An M6 bolt crosses a thin steel tube and the aluminium arm that surrounds it. Tightening it must clamp only the far walls of the two together, and must not squash the tube. Design the sleeve that makes this possible.

Distances are from the tube's axis along the bolt. On the near side, the arm's outer flat is at 38 mm, and 10.5 mm holes run through arm and tube. On the far side, the tube's inner wall is at 27.5 mm. A 10.5 mm drill has left a 118° conical seat there, with a 6.6 mm hole beyond for the bolt. A 12 mm washer goes under the bolt's head and must bear on your part, not on the arm.

The bolt is A2-70, with a proof load of 9 kN. The joint is outdoors, on a rotor. Five per turbine, 7,500 a year.

The sleeve has to be a stiff strut from the bolt's head to the far wall. From the seat at 27.5 mm on one side to the flat at 38 mm on the other is 65.5 mm; I add 1 mm so that it stands proud and the washer never touches the arm's near wall.

Its nose is turned to the drill point's own 118°, so it centres itself in the seat and bears on a cone instead of an edge. It ends at 6.8 mm across, just outside the bolt's hole.

A 10 mm outside slides through the 10.5 mm holes and a 6.4 mm bore passes the bolt. That leaves 46 mm² of metal, so even the bolt's full proof load gives only 195 MPa. Drawn 304 tube takes that, matches the stainless bolt and needs no coating. Each piece is a cut length, faced at one end and turned at the other.

CAD program (CadQuery, mm):

```python
"""Cross spacer. Its nose has the angle of a drill's point.

The end under the bolt's head is at z = 0, 39 mm from the tube's axis; the nose points to +Z and ends at z = 67.6.
"""

import math
import cadquery as cq

DRILL_POINT = 118
SHAFT_D = 60
SHAFT_WALL = 2.5
CROSS_GRIP = 76
SPACER_D, SPACER_BORE, SPACER_NOSE, SPACER_HOLE, SPACER_PROUD = 10, 6.4, 6.8, 10.5, 1
SPACER_SEAT = SHAFT_D / 2 - SHAFT_WALL
SPACER_L = SPACER_SEAT + CROSS_GRIP / 2 + SPACER_PROUD


def drill_point(d, angle=DRILL_POINT):
    return d / 2 / math.tan(math.radians(angle / 2))


apex = SPACER_L + drill_point(SPACER_HOLE)
result = (
    cq.Workplane("XZ")
    .polyline([
        (SPACER_BORE / 2, 0),
        (SPACER_D / 2 - 0.2, 0),
        (SPACER_D / 2, 0.2),
        (SPACER_D / 2, apex - drill_point(SPACER_D)),
        (SPACER_NOSE / 2, apex - drill_point(SPACER_NOSE)),
        (SPACER_BORE / 2, apex - drill_point(SPACER_NOSE)),
    ])
    .close()
    .revolve(360, (0, 0), (0, 1))
)
```
